This is the wall of a power module, open at top and bottom, which holds liquid gel and epoxy until they cure.

Datum: centre of the sink face.
- Base: copper, 90.5 × 17.8 mm, top at z = 3.04 mm. The wall must seal on it and stay off the sink.
- On the base: ceramic 15 mm wide, x = -30.5 to 28.5 mm.
- Two metal bushes on the base at x = ±40 mm: 9 mm across, 3.86 mm high, with grooved 10.4 mm flanges 2.5 mm high. They must hold the housing down.
- Screws on the bushes: 10 mm washers, driven from above.
- Lid: 69 × 19.6 mm, seated at z = 22 mm, with rails 2.8 mm deep and 16.3 mm apart outside.
- Tab carrier: 17.4 mm wide, 3.5 mm high, x = 25 to 32.85 mm, top at z = 22 mm.
- Footprint: 94 × 21 mm at most. Flame class V-0. 50,000 a year.

PBT-GF30 V0 is stiff and meets the flame class. Moulding it round the two bushes locks them by their grooves, so the mounting screws also hold the housing.

The body is 93 × 20 mm and starts 1.3 mm above the sink. Its skirt surrounds the base with 0.15 mm of play at the sides, and a 0.4 mm deep groove over the base's long edges takes a bead of sealant. At each end of the room a groove 0.8 mm wide and 0.4 mm deep, from x = ±33.5 to ±34.3 mm, joins the two long ones and closes the bead round the room. With the long ones alone, liquid gel could creep under the end walls to the bushes and out through the screw holes. The end grooves stay 0.5 mm clear of both the room and the bushes' flanges.

The room is 15.6 mm wide, which clears the ceramic by 0.3 mm. At z = 18.5 mm it steps out to a shelf: the lid's rails enter above it, and two notches take the tab carrier. The wall is only about 1 mm thick at the notches.

Over the bushes the ends are open pockets between 2 mm cheeks. Their floor lies 0.4 mm below the bushes' tops, so washers press on metal. Slots core the floors from below. The main faces have 0.5° of draft.

The part in build123d (millimetres):

```python
"""Housing."""

from math import radians, tan
from build123d import *

DRAFT = 0.5
SLOPE = tan(radians(DRAFT))
PLAY = 0.15  # a side, between moulded pieces
ON = (Align.CENTER, Align.CENTER, Align.MIN)
BASE_L, BASE_W, BASE_T, BASE_R = 90.5, 17.8, 3.04, 1.5
MOUNT_PITCH = 80
MOUNTS = [(-MOUNT_PITCH / 2, 0), (MOUNT_PITCH / 2, 0)]
BUSH_D, BUSH_BORE, BUSH_PROUD = 9, 7.3, 0.4
FLANGE_D, FLANGE_H, WAIST_W = 10.4, 2.5, 1.3
BUSHES = [Pos(x, y, BASE_T) for x, y in MOUNTS]
CASE_L, CASE_W, WALL = 93, 20, 1.5
BOX_L, SKIRT_Z, SEAM_Z = 69, 1.3, 22
SEAM_W = CASE_W - 2 * SLOPE * (SEAM_Z - SKIRT_Z)
CHEEK_T, CHEEK_Z, FLOOR_Z, CORNER_R = 2, 10.5, 6.5, 0.3
BUSH_H = FLOOR_Z + BUSH_PROUD - BASE_T
ROOM_L, ROOM_W, SHELF_Z = BOX_L - 2 * WALL, 15.6, 18.5  # the long walls are thicker under the shelf
CORING_L, CORING_W, CORING_Y = 9, 1.6, 7  # under the floors
END_GAP, BEAD = 0.3, 0.4  # play at the base's ends, and the groove for the glue over its long edges
END_BEAD_X, END_BEAD_W = 33.9, 0.8  # grooves under the end walls, as deep, between the room and the bushes' flanges
DECK_T = 1.7
HOLDER_X, HOLDER_W = (25, ROOM_L / 2 - PLAY), 17.4


def corners(xs, ys):
    """Outline of the rectangle between two x and two y."""
    return [(xs[0], ys[0]), (xs[1], ys[0]), (xs[1], ys[1]), (xs[0], ys[1])]


def make_bush():
    """The mounting screw clamps it on the base (4 kN: 184 MPa in its wall, 93 on the copper); its waist holds the housing down."""
    with BuildPart() as bush:
        Cylinder(FLANGE_D / 2, FLANGE_H, align=ON)
        with Locations((0, 0, FLANGE_H / 2)):
            Cylinder(FLANGE_D / 2, WAIST_W, mode=Mode.SUBTRACT)
        Cylinder(BUSH_D / 2, BUSH_H, align=ON)
        Hole(BUSH_BORE / 2)
    return bush.part


def housing_room():
    with BuildPart() as room:
        with BuildSketch(Plane.XY.offset(BASE_T)):
            RectangleRounded(ROOM_L, ROOM_W, CORNER_R)
        extrude(amount=SHELF_Z - BASE_T, taper=DRAFT)
    return room.part


def housing_mouth():
    """Over the shelf; takes the lid's rails, and the tab holder in two notches."""
    with BuildPart() as mouth:
        with BuildSketch(Plane.XY.offset(SEAM_Z)):
            Rectangle(ROOM_L, SEAM_W - 2 * WALL)
            Polygon(*corners((HOLDER_X[0] - PLAY, ROOM_L / 2), (-HOLDER_W / 2 - PLAY, HOLDER_W / 2 + PLAY)), align=None)
        extrude(amount=SHELF_Z - SEAM_Z, taper=DRAFT)
    return mouth.part


def housing_recess():
    """Takes the base and the bead of glue round the room, and cores out the floors beside the bushes."""
    with BuildPart() as recess:
        with BuildSketch(Plane.XY.offset(SKIRT_Z)):
            RectangleRounded(BASE_L + 2 * END_GAP, BASE_W + 2 * PLAY, BASE_R)
        extrude(amount=BASE_T + BEAD - SKIRT_Z, taper=DRAFT)
        with BuildSketch(Plane.XY.offset(BASE_T)):
            Rectangle(CASE_L, BASE_W - 2 * BEAD)
        extrude(amount=BEAD, mode=Mode.SUBTRACT)
        with BuildSketch(Plane.XY.offset(BASE_T)):  # join the long grooves, so that no gel gets to the bushes
            with GridLocations(2 * END_BEAD_X, 0, 2, 1):
                Rectangle(END_BEAD_W, BASE_W)
        extrude(amount=BEAD, taper=DRAFT)
        with BuildSketch(Plane.XY.offset(BASE_T)):
            with GridLocations(MOUNT_PITCH, 2 * CORING_Y, 2, 2):
                SlotOverall(CORING_L, CORING_W)
        extrude(amount=FLOOR_Z - BASE_T - DECK_T, taper=2 * DRAFT)
    return recess.part


inserts = BUSHES

with BuildPart() as housing:
    with BuildSketch(Plane.XY.offset(SKIRT_Z)):
        RectangleRounded(CASE_L, CASE_W, CORNER_R)
    extrude(amount=SEAM_Z - SKIRT_Z, taper=DRAFT)
    with BuildSketch(Plane.XZ):  # slopes of the cheeks
        Polygon((BOX_L / 2, SEAM_Z), (CASE_L / 2, CHEEK_Z), (CASE_L / 2, SEAM_Z), align=None)
        mirror(about=Plane.YZ)
    extrude(amount=CASE_W, both=True, mode=Mode.SUBTRACT)
    with BuildSketch(Plane.XY.offset(SEAM_Z)):  # pockets for the mounting screws
        with GridLocations(CASE_L, 0, 2, 1):
            Rectangle(CASE_L - BOX_L, CASE_W - 2 * CHEEK_T)
    extrude(amount=FLOOR_Z - SEAM_Z, taper=DRAFT, mode=Mode.SUBTRACT)
    add(housing_mouth() + housing_room() + housing_recess(), mode=Mode.SUBTRACT)
    for place in inserts:
        with Locations(place):
            Cylinder(BUSH_D / 2, BUSH_H, align=ON, mode=Mode.SUBTRACT)
        add(place * make_bush(), mode=Mode.SUBTRACT)

result = housing.part
```
